- Keeps filament cool above the hot end of a 3D printer, and hangs that hot end from the moving head.
- Datum: top face of the head's clamping sheet, 1.9 thick, with a slot 12.2 wide. Above it the head has a recess 16.2 across and 2.7 deep.
- Below: a steel tube screws in, M7 x 1, 10 long. Its shoulder meets the sink 28.1 under the datum.
- Above: a push-in cartridge for 4 mm tube presses into an 8 bore, 6 deep. The tube runs on down into the steel one.
- Air: a 30 mm fan blows across, between cheeks 22.8 apart. They reach from 28.5 to 9 under the datum, and the mouth of the fan's duct reaches up to 8.3 under it.
- Heat: 3.9 W; stay under 55 °C in 35 °C air.
- 3,000 a year.

Everything here is round about one axis, so I turn it from aluminium bar, which also conducts well.

Nine fins, 22 across and 0.9 thick, stand 1.85 apart on an 11 mm core. They fit between the cheeks with 0.4 to spare on each side. Together they offer about 6,200 mm², but the top two gaps lie above the duct's mouth. The air blows through the lower seven, which leaves about 5,200 mm². At an estimated 40 W/m²K that is 4.8 K/W, so 3.9 W warms the sink by 19 K, to 54 °C in a 35 °C room. That is only 1 K under the limit. The air's speed needs a test.

On top, a groove 12 across and 2 wide takes the sheet, under a collar 16 across and 3 high. The collar stands 0.3 out of its recess, so the sheet pulls it tight.

The M7 thread is 12 deep for the tube's 10, and leaves 2 of core around it. The cartridge's seat also leaves 2 at the groove. Between them a 4.2 bore guides the tube.

CAD program (CadQuery, mm):

```python
"""Heat sink. Its lower end, where the steel tube's shoulder meets it, is z = 0; the brief's datum is at z = 28.1."""

import math
import cadquery as cq

M7 = 7
WALL = 2.5
NIP = 0.3  # left open in a clamp, so that its screws squeeze what it holds
BUSH_D = 12
SADDLE_H = BUSH_D / 2 + WALL
Z_RANGE = (-60, 40)
BED_Z = 193
HEATER_T = 3
BED_T = 1.9
BUILD_SHEET_T = 0.1
BED_TOP = BED_Z + HEATER_T + BED_T
Y_Z = 319
X_ROD_DROP = 22
X_ROD_Z = Y_Z - X_ROD_DROP
HEAD_Z = X_ROD_Z - SADDLE_H
MOUNT_Z = HEAD_Z - NIP  # top of the clamping sheet
NOZZLE_Z, NOZZLE_L = BED_TOP + BUILD_SHEET_T + Z_RANGE[1] + 0.1, 5.5
BLOCK = (22, 16, 12)
BLOCK_Z = NOZZLE_Z + NOZZLE_L
BREAK_NECK = 2.5
BREAK_HEX = 2
SINK_Z = BLOCK_Z + BLOCK[2] + BREAK_NECK + BREAK_HEX
SINK_D, SINK_CORE, SINK_BORE, SINK_TAP, FIN, FIN_GAP, FINS = 22, 11, 4.2, 12, 0.9, 1.85, 9
COLLAR_D, COLLAR_H, GROOVE_D, GROOVE_W = 16, 3, 12, 2
COLLET_D = 8
COLLET_SEAT = 6.5
SINK_L = MOUNT_Z + COLLAR_H - SINK_Z


def turned(*profile):
    """Revolves (diameter, z) points about Z."""
    points = [(d / 2, z) for d, z in profile]
    return cq.Workplane("XZ").polyline(points).close().revolve(360, (0, 0, 0), (0, 1, 0))


def sink_grooves():
    """(from, to, diameter) of each groove, from the hot end up."""
    fins = [(FIN + k * (FIN + FIN_GAP), (k + 1) * (FIN + FIN_GAP), SINK_CORE) for k in range(FINS)]
    return fins + [(SINK_L - COLLAR_H - GROOVE_W, SINK_L - COLLAR_H, GROOVE_D)]


def drill_cone(wide, narrow):
    """The length of a 118 degree drill's point between two diameters."""
    return (wide - narrow) / 2 / math.tan(math.radians(59))


finned, tap_drill, drilled = FINS * (FIN + FIN_GAP), M7 - 1, SINK_TAP + 2

sink = turned(
    (SINK_BORE, 0), (SINK_D, 0), (SINK_D, finned), (COLLAR_D, finned), (COLLAR_D, SINK_L), (SINK_BORE, SINK_L)
)
for z0, z1, d in sink_grooves():
    sink = sink.cut(cq.Workplane("XY", origin=(0, 0, z0)).circle(SINK_D / 2 + 1).circle(d / 2).extrude(z1 - z0))
sink = sink.cut(
    turned(
        (0, 0),
        (M7, 0),
        (M7, SINK_TAP),
        (tap_drill, SINK_TAP),
        (tap_drill, drilled),
        (0, drilled + drill_cone(tap_drill, 0)),
    )
)
sink = (
    sink.copyWorkplane(cq.Workplane("XY", origin=(0, 0, SINK_L)))
    .circle(COLLET_D / 2)
    .cutBlind(-COLLET_SEAT)
    .copyWorkplane(cq.Workplane("XY", origin=(0, 0, SINK_L - COLLET_SEAT)))
    .circle((COLLET_D - 0.2) / 2)
    .cutBlind(-0.6)
)

result = sink
```
